In a toy quadcopter the propeller sits on the plastic hub of a gear, and the gear turns on this shaft. The hub drives the propeller directly, so the shaft only guides it and holds it down. Heights are from the lower face of the lower bush.

- Two oiled bronze bushes, bore 1.5: from 0 to 2.0 and from 8.7 to 10.7.
- The shaft is passed up through both; then the gear is pressed on from above.
- The gear's bore is blind, 1.325 mm (as moulded, 1.29 to 1.355), and ends 5.75 above the hub's foot. The hub runs on the upper bush.
- End float 0.3 in all, without shims.
- Lift up to 0.4 N, speed up to 9,600 rpm.
- 800,000 a year.

Lift pulls the shaft upward, so a head under the lower bush can take it and no clip is needed. The head is 2.6 mm across and 0.6 thick. Heading it from wire in two blows wastes little metal, which matters at 800,000 a year; turning would cut the whole length down from 2.6 mm bar.

The running part is 1.46 mm, 0.04 under the bushes' bore. The seat for the gear is 1.34 mm. Left plain, it would grip a 1.325 mm bore, but it would be 0.015 loose in the widest, 1.355, and there lift would pull the gear and propeller off. So a straight knurl of 16 grooves is rolled into this seat until the crests stand at 1.40 mm. They bite by 0.045 in the widest bore, and as they are still lower than the running part they pass the bushes with 0.1 to spare.

The gear's bore bottoms on the shaft's end. From under the head to that end is 16.75 mm, so the float comes out at 0.3 by itself. The steel is 23MnB4, soft enough to head and knurl, then hardened, and ground where it runs in the bushes.

CAD program (FreeCAD, mm):

```python
"""Rotor shaft, head down. The lower face of the lower bush, from which the brief measures, is at z = 19.9."""

import FreeCAD as App
import Part
from FreeCAD import Vector

PLAY = 0.1
TUBE_FOOT = 20
TUBE_TOP = 30.5
SHAFT_D, SHAFT_HEAD_D, SHAFT_HEAD_T, SHAFT_TOP, END_FLOAT = 1.46, 2.6, 0.6, 36.5, 0.3  # the wheel's bore bottoms on the shaft's end, which sets the float
KNURL_D, HUB_FOOT = 1.34, TUBE_TOP + PLAY + END_FLOAT / 2  # the wheel's seat is thinner, so that its knurl passes the bushes
CREST_D, GROOVES, GROOVE_DEPTH = 1.40, 16, 0.09  # the knurl: rolling the grooves into the seat raises crests that bite in the widest bore

AXIS = Vector(0, 0, 1)


def outline(*corners):
    points = [Vector(*corner) for corner in corners]
    return Part.Face(Part.makePolygon(points + points[:1]))


SHAFT_NECK = TUBE_FOOT - PLAY - END_FLOAT / 2
SHAFT_PROFILE = [(0, SHAFT_NECK - SHAFT_HEAD_T), (SHAFT_HEAD_D / 2 - 0.2, SHAFT_NECK - SHAFT_HEAD_T), (SHAFT_HEAD_D / 2, SHAFT_NECK - SHAFT_HEAD_T + 0.2), (SHAFT_HEAD_D / 2, SHAFT_NECK),
                 (SHAFT_D / 2, SHAFT_NECK), (SHAFT_D / 2, HUB_FOOT - 0.1), (KNURL_D / 2, HUB_FOOT + 0.1), (KNURL_D / 2, HUB_FOOT + 0.35), (CREST_D / 2, HUB_FOOT + 0.4), (CREST_D / 2, SHAFT_TOP - 0.46), (KNURL_D / 2 - 0.2, SHAFT_TOP), (0, SHAFT_TOP)]

# the profile is turned so that the seam falls in a groove and leaves every crest whole
profile = outline(*[(x, 0, z) for x, z in SHAFT_PROFILE]).rotated(Vector(), AXIS, 135 / GROOVES)
shaft = profile.revolve(Vector(), AXIS, 360)

root, foot = CREST_D / 2 - GROOVE_DEPTH, HUB_FOOT + 0.3
groove = outline((root, 0, foot), (root + 0.12, -0.12, foot), (root + 0.12, 0.12, foot)).extrude(Vector(0, 0, SHAFT_TOP - HUB_FOOT))
shaft = shaft.cut([groove.rotated(Vector(), AXIS, (i + 0.5) * 360 / GROOVES) for i in range(GROOVES)])  # the knurl's grooves, out through the shaft's end

result = shaft
Part.show(result)
```
